Servo motor shaft, 2,000 a year. Our lathe takes only 300 mm of length. Depths count rearward from the mounting face.

- Output: 42 h6 to -116, keyway for a 12 × 8 key, 90 long, open at the tip; M16 thread, 32 deep.
- Lip seal for 45 mm, -4 to 3.
- Front bearing 50 × 27 from 9, held both ways, with a 2 mm circlip in front.
- Rotor core, bore 54, from 64 to 234, with an inward tab 7.9 wide and 2.1 high; an 8 mm ring at each end. All go on from the rear.
- Rear bearing 40 × 18 from 282.
- Encoder hub: bore 20, floor at 328, M5 centre screw, 2 mm clocking pin 6.3 above the axis.
- Loads: 175 N m; 3,300 N across at -58; 1,100 N inward.

The ends fix a length of 444 mm, beyond the lathe. So it is one C45 drop forging near its final shape, roughed by indexed milling and ground between centres; both end threads are countersunk for those centres. The countersinks open at 60° like the centres, with mouths of 18 and 7 mm; in the usual 90° countersink for a screw, a centre would bear only on the thread's edge and the ground seats could run out.

Diameters fall away from a 60 mm collar between front bearing and core, so every part slides on from its own end. The collar stops the bearing on one side and the first ring on the other. A groove 2.15 mm wide takes the circlip.

The core seat is 54.08 mm, a shrink fit, and an 8 mm keyway takes the tab. The neck behind is 48 mm, just below the keyway's floor, so the tab can enter from the rear.

The highest bending is at the 42 mm shoulder: 3,300 × 52 / 7,270 = 24 MPa, with 12 MPa of torsion at peak torque, low for C45. C45 also lets the seal's land be induction-hardened against wear.

The part in build123d (millimetres):

```python
"""Shaft."""

from math import radians, tan
from build123d import *

TAP_DRILL = {2.5: 2.05, 3: 2.5, 4: 3.3, 5: 4.2, 6: 5, 10: 8.5, 16: 14}
PITCH = {2.5: 0.45, 3: 0.5, 4: 0.7, 5: 0.8, 6: 1, 10: 1.5, 16: 2}
FLANGE_T = 20
FRONT_BEARING, FRONT_BEARING_AT = (50, 110, 27), 9
REAR_BEARING, REAR_BEARING_AT = (40, 80, 18), 282
COLLAR_AT = FRONT_BEARING_AT + FRONT_BEARING[2]
HOUSING_L = 258
REAR_AT = FLANGE_T + HOUSING_L
BOSS_H = 30
COVER_PILOT_H = 7
COVER_AT = REAR_AT + BOSS_H
STACK_AT = 64
STACK_L = 170
STACK_END = STACK_AT + STACK_L
CORE_SEAT_D, CORE_SHRINK = 54, 0.08
TAB_W, TAB_DEPTH = 8, 2.5
RING_T = 8
SHAFT_D, SHAFT_OUT = 42, 116
KEY_W, KEY_H, KEY_L, KEYWAY_DEPTH = 12, 8, 90, 5
KEYWAY_W = KEY_W - 0.02  # N9
END_THREAD = 32
SEAL_LAND_D, SEAL_LAND_AT, JOURNAL_AT = 45, -6, 3.5
CIRCLIP_D = 47
CIRCLIP_GROOVE_W = 2.15
COLLAR_D, NECK_D, TAIL_D, JOURNAL_PRESS = 60, 48, 20, 0.01
TAIL_THREAD, CENTRE_RIM = 10, 1  # both threads are countersunk at 60° for the grinder's centres
ENCODER_AT = COVER_AT + COVER_PILOT_H
HUB_TO = 17
HUB_FLOOR = 4
HUB_PIN = (0, 6.3)
HUB_PIN_D = 2
HUB_PIN_SUNK = 3.5
SHAFT_END_AT = ENCODER_AT + HUB_TO - HUB_FLOOR
UNDER_TOP = (Align.CENTER, Align.CENTER, Align.MAX)


def half_section(points):
    """A section to revolve about z, from (diameter, z) or (diameter, z, corner radius)."""
    with BuildSketch(Plane.XZ) as section:
        with BuildLine():
            Polyline([(p[0] / 2, p[1]) for p in points], close=True)
        make_face()
        for d, z, radius in (p for p in points if len(p) == 3):
            fillet(section.vertices().sort_by_distance((d / 2, z, 0))[0], radius)
    return section.sketch


def thread_depths(size, length):
    """How deep the tap and the drill's full diameter go for a blind thread."""
    return length, length + 2 * PITCH[size]


def tapped_hole(size, length):
    """A blind tapped hole that runs from z = 0 toward -z, with its drill point."""
    core, drilled = TAP_DRILL[size], thread_depths(size, length)[1]
    with BuildPart() as hole:
        revolve(half_section([(0, 0), (size, 0), (size, -length), (core, -length), (core, -drilled), (0, -drilled - core / 2 / tan(radians(70)))]), Axis.Z)
    return hole.part


RING_AT = STACK_AT - RING_T
CORE_SEAT_END = STACK_END + RING_T + 2
TAIL_AT = REAR_BEARING_AT + REAR_BEARING[2] + 2
GROOVE_AT = FRONT_BEARING_AT - CIRCLIP_GROOVE_W
SHAFT_STEPS = [  # diameter, from, to
    (SHAFT_D, -SHAFT_OUT, SEAL_LAND_AT),
    (SEAL_LAND_D, SEAL_LAND_AT, JOURNAL_AT),
    (FRONT_BEARING[0] + JOURNAL_PRESS, JOURNAL_AT, COLLAR_AT),
    (COLLAR_D, COLLAR_AT, RING_AT),
    (CORE_SEAT_D + CORE_SHRINK, RING_AT, CORE_SEAT_END),
    (NECK_D, CORE_SEAT_END, REAR_BEARING_AT),
    (REAR_BEARING[0] + JOURNAL_PRESS, REAR_BEARING_AT, TAIL_AT),
    (TAIL_D - 0.02, TAIL_AT, SHAFT_END_AT),
]
LEAD_IN = 0.8
TAB_WAY = (STACK_AT - TAB_W / 2 - 1, CORE_SEAT_END + TAB_W, CORE_SEAT_D / 2 - TAB_DEPTH)  # from, to, floor
OUTPUT_WAY = (-SHAFT_OUT - KEY_W, KEY_L - SHAFT_OUT, SHAFT_D / 2 - KEYWAY_DEPTH)


def shaft_profile(steps):
    """The outside of a run of steps; each has a lead-in on the side away from the collar."""
    points = []
    for d, start, end in steps:
        points += [(d - 2 * LEAD_IN, start), (d, start + LEAD_IN)] if start < COLLAR_AT else [(d, start)]
        points += [(d, end - LEAD_IN), (d - 2 * LEAD_IN, end)] if end > RING_AT else [(d, end)]
    return points


def keyway(width, start, end, floor):
    with BuildSketch(Plane.XZ.offset(-floor)) as slot:
        with Locations((0, (start + end) / 2)):
            SlotOverall(end - start, width, rotation=90)
    return slot.sketch


# One piece, longer than the lathe takes: it is forged near its shape, roughed on the mill and ground all over between centres
with BuildPart() as shaft:
    revolve(half_section([(0, -SHAFT_OUT), *shaft_profile(SHAFT_STEPS), (0, SHAFT_END_AT)]), Axis.Z)
    revolve(half_section([(CIRCLIP_D, GROOVE_AT), (COLLAR_D, GROOVE_AT), (COLLAR_D, FRONT_BEARING_AT), (CIRCLIP_D, FRONT_BEARING_AT)]), Axis.Z, mode=Mode.SUBTRACT)
    extrude(keyway(KEYWAY_W, *OUTPUT_WAY), KEY_H, dir=(0, 1, 0), mode=Mode.SUBTRACT)
    extrude(keyway(TAB_W, *TAB_WAY), KEY_H, dir=(0, 1, 0), mode=Mode.SUBTRACT)
    for end, size, length in ((Location((0, 0, -SHAFT_OUT), (180, 0, 0)), 16, END_THREAD), (Pos(0, 0, SHAFT_END_AT), 5, TAIL_THREAD)):
        with Locations(end):
            add(tapped_hole(size, length), mode=Mode.SUBTRACT)
            Cone(0, size / 2 + CENTRE_RIM, (size / 2 + CENTRE_RIM) / tan(radians(30)), align=UNDER_TOP, mode=Mode.SUBTRACT)
    with Locations((*HUB_PIN, SHAFT_END_AT)):
        Cylinder(HUB_PIN_D / 2, HUB_PIN_SUNK, align=UNDER_TOP, mode=Mode.SUBTRACT)

result = shaft.part
```
